A fire monitor's head must pan slightly more than a full turn and then stop, so this lever stands between a pin on the fixed base and the walls of a pocket in the head, giving way to either side until a wall backs it. From the pan axis, its 8 mm pivot pin sits in the head at 84 mm, the base's 8 mm pin circles at 49 mm and must stop 6° past the centre line, two 5 mm springs centre the lever 10 mm inward of its pivot, and two 8 mm inductive switches face it 60 mm forward and 11 mm to each side, in a greasy space 8.5 mm high. A stalled drive pushes with 77 N·m; the pocket walls will follow the lever's flanks but end 67 mm from the pan axis, where the pocket opens into the head's round chamber, and 400 are wanted a year.

The switches sense steel from furthest off and the stop needs strength, so the lever is laser cut from 8 mm S355 plate, which leaves 0.5 mm of play in height. Only the pivot hole is reamed, to 8.1 mm.

It tapers from 8 mm radius at the pivot to 3 mm at the tip, 38 mm away. The tip reaches in to 43 mm from the pan axis, so it covers the whole path of the pin, which runs from 45 to 53 mm.

With the pin 6° past centre the lever has swung 20.4°. The drive then pushes with 77 / 0.049 = 1.6 kN, or 1.9 kN square to the slanted flank. The far flank lies flat on the wall, but only as far as the pocket's mouth, 21 mm from the pivot. The pin pushes beyond it, with an arm of 12.4 mm, so the lever is bent there by 1.9 kN x 12.4 mm = 23.6 N·m. Its section at the mouth is 10.5 mm wide and 8 mm thick, so the stress is 23,600 / (8 x 10.5² / 6) = 160 MPa, under half of the 355 MPa at which S355 yields. The pin may leave a small dent.

Centred, the lever is 4.9 mm to each side of its middle below the switches, whose edges begin at 7 mm, so both stay clear until it swings.

The part in CadQuery (millimetres):

```python
"""Stop lever. The pivot's axis is z, x points to the pan axis, and the underside lies on z = 0."""

import math
import cadquery as cq

PIN_D = 8
LEVER_L = 38
LEVER_T = 8
LEVER_HUB_R = 8
LEVER_TIP_R = 3
SLIP = 0.05


def polar(radius, angle):
    return radius * math.cos(math.radians(angle)), radius * math.sin(math.radians(angle))


LEVER_TAPER = math.degrees(math.asin((LEVER_HUB_R - LEVER_TIP_R) / LEVER_L))

(hub_x, hub_y), (tip_x, tip_y) = (polar(radius, 90 - LEVER_TAPER) for radius in (LEVER_HUB_R, LEVER_TIP_R))

lever = (
    cq.Workplane("XY")
    .moveTo(hub_x, -hub_y)
    .lineTo(LEVER_L + tip_x, -tip_y)
    .threePointArc((LEVER_L + LEVER_TIP_R, 0), (LEVER_L + tip_x, tip_y))
    .lineTo(hub_x, hub_y)
    .threePointArc((-LEVER_HUB_R, 0), (hub_x, -hub_y))
    .close()
    .extrude(LEVER_T)
    .faces(">Z")
    .workplane(origin=(0, 0, 0))
    .hole(PIN_D + 2 * SLIP)
)

result = lever
```
